The underside of a small walking robot's foot carries the ankle servo and a moulded cover. From the foot's middle at floor level, the servo's shaft runs fore and aft, 14 mm up and 7 mm toward the other foot; its case is 37 mm long between flat ends, with a 12 mm collar round the shaft on each, and has screw points 8 mm below the shaft, 16 and 28.5 mm outward of it in front and 28.5 mm behind. At each end a 21.8 mm horn turns about the shaft's line, no nearer the flat end than 1.4 mm. The cover is fixed from both sides, 24 mm ahead of and behind the middle and 6 mm up, with pads 31.6 mm out; inside, it leaves 49.3 mm ahead and 45.3 mm behind over the middle 22.7 mm, falling to 40.9 and 38.5 mm at corners 32.8 mm out. The foot bears 13 N and 0.73 N m about the shaft, indoors, and 40,000 are needed a year, half for each side.

Left and right feet differ only in which way the servo is offset, so one symmetrical pattern with mirrored holes serves both and needs one die. It is stamped from 1.2 mm aluminium 5052.

Two tabs, 50 mm wide, fold up out of a window under the servo, so they take no extra sheet. They stand 37.2 mm apart: the 37 mm case drops in, and the screws draw the second tab close. In front, the 1.2 mm sheet leaves 0.2 mm to the horn. Their tops, 9.2 mm up, are notched to clear the collar in either position. The front tab's two screws are 12.5 mm apart. At stall, with the 13 N on the shaft, the one nearer the shaft takes at most (0.73 + 13 × 0.0285) / 0.0125 = 88 N, or 37 MPa where a 2 mm screw bears on the sheet.

Side walls 9 mm high hold the cover's screws. A drawn collar of 0.8 mm brings each M2 thread to 2 mm. Toe and heel corners are cut back to follow the cover. The sole ends 48.7 mm ahead of the middle and 44.7 mm behind it, which leaves at least 0.3 mm all round these corners. With 0.3 mm more at each end, the edge would come within 0.05 mm of the cover at the toe and 0.1 mm at the heel, both some 12 mm out from the middle, and the tolerances of stamping and moulding would use that up.

CAD program (FreeCAD, mm):

```python
"""Sole."""

import math

import FreeCAD as App
import Part
from FreeCAD import Vector

T = 1.2  # all sheet
BEND_R = 1.2  # inside every bend
BEND = T + BEND_R  # from a flange's outer face to where the flat begins
RELIEF = 1.2  # slot beside a tab
M2 = 2.0
CLEAR = 2.2
COLLAR_H = 0.8  # drawn round a tapped hole, so that the thread is one diameter long
FORK_PLAY = 0.2  # the tabs stand that much further apart than the servo is long; its front end is the datum, and the rear tab is drawn in
FACE = 18.5  # from the servo's middle to its flat ends
SCREW_Y = 8
FAR_X = 28.5
NOSE_X = 16
BOSS_D = 12
EAR_HOLE = 10.5
ANKLE_Z, FOOT_OUT = 14, 7  # the roll axis above the floor, and the foot's middle outside it
SOLE_HALF, SOLE_TOE, SOLE_HEEL, SOLE_WALL = 31.4, 48.7, 44.7, 9  # toe and heel stay 0.3 clear of the cover, closest at their corners
SOLE_TAB_HALF, SOLE_TAB_TOP = 25, 9.2
FOOT_SCREW_Y, FOOT_SCREW_Z = 24, 6


def outline(corners):
    """A face through corners (x, y) or (x, y, radius)."""
    points, ends = [Vector(c[0], c[1], 0) for c in corners], []
    for before, here, after, corner in zip(points[-1:] + points[:-1], points, points[1:] + points[:1], corners):
        u, v, radius = (before - here).normalize(), (after - here).normalize(), (*corner, 0)[2]
        half = u.getAngle(v) / 2
        back = radius / math.tan(half)
        ends.append((here + u * back, here + (u + v).normalize() * (radius / math.sin(half) - radius), here + v * back))
    edges = []
    for (start, crown, end), following in zip(ends, ends[1:] + ends[:1]):
        if (end - start).Length > 1e-6:
            edges.append(Part.Arc(start, crown, end).toShape())
        if (following[0] - end).Length > 1e-6:
            edges.append(Part.LineSegment(end, following[0]).toShape())
    return Part.Face(Part.Wire(edges))


def both_x(half):
    """Corners on the right, from the bottom up, and their mirror image."""
    return [*half, *[(-x, *rest) for x, *rest in half[::-1] if x]]


def upright(face, length):
    """Stand a face up in the XZ plane and extrude it along y, half the length each way."""
    solid = face.extrude(Vector(0, 0, length))
    solid.Placement = App.Placement(Vector(0, length / 2, 0), App.Rotation(Vector(1, 0, 0), 90))
    return solid


def folded(flat, face, top, length):
    """A sheet that starts at x = flat and is bent up, with its outer face at x = face and its top corners rounded."""
    inner = face - math.copysign(T, face - flat)
    section = outline([(flat, 0), (face, 0, BEND), (face, top), (inner, top), (inner, T, BEND_R), (flat, T)])
    sheet = upright(section, length)
    corners = [e for e in sheet.Edges if abs(e.CenterOfMass.z - top) < 1e-4 and abs(e.Length - T) < 1e-4]
    return sheet.makeFillet(2, corners)


def pairs(x, y):
    return [(-x, y), (x, y)]


FOOT_TAB_X = [x - FOOT_OUT for x in (NOSE_X, FAR_X)]


def make_sole():
    origin, up = Vector(0, 0, 0), Vector(0, 0, 1)
    edge, inside = SOLE_HALF - BEND, FACE + FORK_PLAY / 2
    tab = inside + T

    plate = outline(both_x([(12, -SOLE_TOE, 2), (edge, 6.8 - SOLE_TOE, 2), (edge, SOLE_HEEL - 5.6, 2), (12, SOLE_HEEL, 2)]))
    window = outline(both_x([(SOLE_TAB_HALF + RELIEF, -tab - 2, 0.5), (SOLE_TAB_HALF + RELIEF, tab + 2, 0.5)]))
    sole = plate.extrude(up * T).cut(window.extrude(up * T))
    for y in (-35, 35):
        sole = sole.cut(Part.makeCylinder(EAR_HOLE / 2, T, Vector(0, y, 0)))

    # side walls for the cover's screws
    wall = folded(edge, SOLE_HALF, SOLE_WALL, 2 * 33)
    # tabs folded up out of the window hold the servo
    flange = folded(tab + 2, inside, SOLE_TAB_TOP, 2 * SOLE_TAB_HALF)
    sole = sole.multiFuse([
        wall,
        wall.rotated(origin, up, 180),
        flange.rotated(origin, up, 90),
        flange.rotated(origin, up, -90),
    ]).removeSplitter()

    reach = tab + 1
    for foot_x in FOOT_TAB_X:
        for x, z in pairs(foot_x, ANKLE_Z - SCREW_Y):
            sole = sole.cut(Part.makeCylinder(CLEAR / 2, 2 * reach, Vector(x, -reach, z), Vector(0, 1, 0)))
    r = (BOSS_D + 0.2) / 2
    slot = outline(both_x([(FOOT_OUT + r, ANKLE_Z - r, r), (FOOT_OUT + r, ANKLE_Z + r, r)]))
    sole = sole.cut(upright(slot, 2 * reach))  # the servo's collar, for either foot

    for side in (-1, 1):
        for y, z in pairs(FOOT_SCREW_Y, FOOT_SCREW_Z):
            collar = Part.makeCylinder((M2 + T) / 2, COLLAR_H, Vector(side * (SOLE_HALF - T), y, z), Vector(-side, 0, 0))
            sole = sole.fuse(collar)
    reach = SOLE_HALF + 1
    for y, z in pairs(FOOT_SCREW_Y, FOOT_SCREW_Z):
        sole = sole.cut(Part.makeCylinder(M2 / 2, 2 * reach, Vector(-reach, y, z), Vector(1, 0, 0)))
    return sole.removeSplitter()


result = make_sole()
Part.show(result)
```
